Hoses and cables for a truck's fork carriage and its lift cylinder run over the top of its mast. One pulley carries all six side by side, and rises with the mast.

From the pulley's middle, across its width:
- two hoses of 17 mm at -62.5 and -37.5, with a least inside bend radius of 65 mm;
- two cords of 9 mm at -12.5 and 12.5, least radius 67.5 mm;
- two hoses of 15 mm at 37.5 and 62.5, least radius 55 mm.

It turns on a fixed, hardened 30 mm shaft between two brackets 162 mm apart. All six lines must travel equally far per turn, and a slack one must not jump out. Expect about 300 N in all, 0.26 m/s and no regular greasing. 40 a year.

Equal travel means that all six lines need the same centre-line radius. The 17 mm hoses decide it: 65 mm inside plus half their thickness is 73.5, so I take 75. Their groove's floor is then at 66 mm, the 15 mm hoses' at 67 and the cords' at 70, each above its least radius.

Every groove is 3 mm wider than its line. The rims between them stand at 83.5 mm, as high as the thickest hose, so a slack line stays in its own groove.

I turn it from acetal bar. It is light, kind to hose covers, and runs dry on a hardened shaft. 300 N over 30 x 160 mm is under 0.1 MPa at about 33 rpm, so no bearings are needed. The bore is 30.3 mm for free running. The body is 160 mm wide, which leaves 1 mm to each bracket. For 40 a year turning needs no tooling.

The model, in build123d:

```python
"""Main hose pulley."""

from build123d import *

SHAFT_D = 30
FEED_D = 17
HOSE_D = 15
CORD_D = 9
BAND_PITCH = 25
HOSE_PITCH = 30
HOSE_R = 75
BAND_DS = (HOSE_D, HOSE_D, CORD_D, CORD_D, FEED_D, FEED_D)
BAND_X, FREE_BAND_X = -115, 125
BAND_XS = [BAND_X + (2.5 - k) * BAND_PITCH for k in range(len(BAND_DS))]
FREE_BAND_XS = [FREE_BAND_X + k * HOSE_PITCH for k in (-1.5, -0.5, 0.5, 1.5)]


def figure(plane, corners):
    """A sketch through the corners (u, v) or (u, v, radius)."""
    with BuildSketch(plane) as sketch:
        Polygon(*[c[:2] for c in corners], align=None)
        for u, v, r in (c for c in corners if len(c) > 2 and c[2]):
            fillet(sketch.vertices().sort_by_distance((u, v, 0))[0], r)
    return sketch.sketch


def turned(profile, plane=Plane.XY, mode=Mode.ADD):
    """A profile of (radius, height), revolved about the plane's normal."""
    section = Plane(origin=plane.origin, x_dir=plane.x_dir, z_dir=-plane.y_dir)
    revolve(figure(section, profile), Axis(plane.origin, plane.z_dir), mode=mode)


def piece(builder):
    return builder.part.solid()


BAND_LINES, FREE_BAND_LINES = ([(x - middle, d) for x, d in zip(xs, BAND_DS)] for middle, xs in ((BAND_X, BAND_XS), (FREE_BAND_X, FREE_BAND_XS)))
BAND_HALF = len(BAND_XS) * BAND_PITCH / 2 + 5
pitch_r = HOSE_R
lines = BAND_LINES
half = BAND_HALF
hub = 0

rim = pitch_r + max(d for _, d in lines) / 2
grooves = [c for z, d in sorted(lines) for floor, w in [(pitch_r - d / 2 - 0.5, d / 2 + 1.5)] for c in ((rim, z - w), (floor, z - w), (floor, z + w), (rim, z + w))]
start = [(SHAFT_D / 2 + 0.15, -half - hub), (28, -half - hub), (28, -half)] if hub else [(SHAFT_D / 2 + 0.15, -half)]
with BuildPart() as pulley:
    turned([*start, (rim, -half), *grooves, (rim, half), (SHAFT_D / 2 + 0.15, half)])

result = piece(pulley)
```
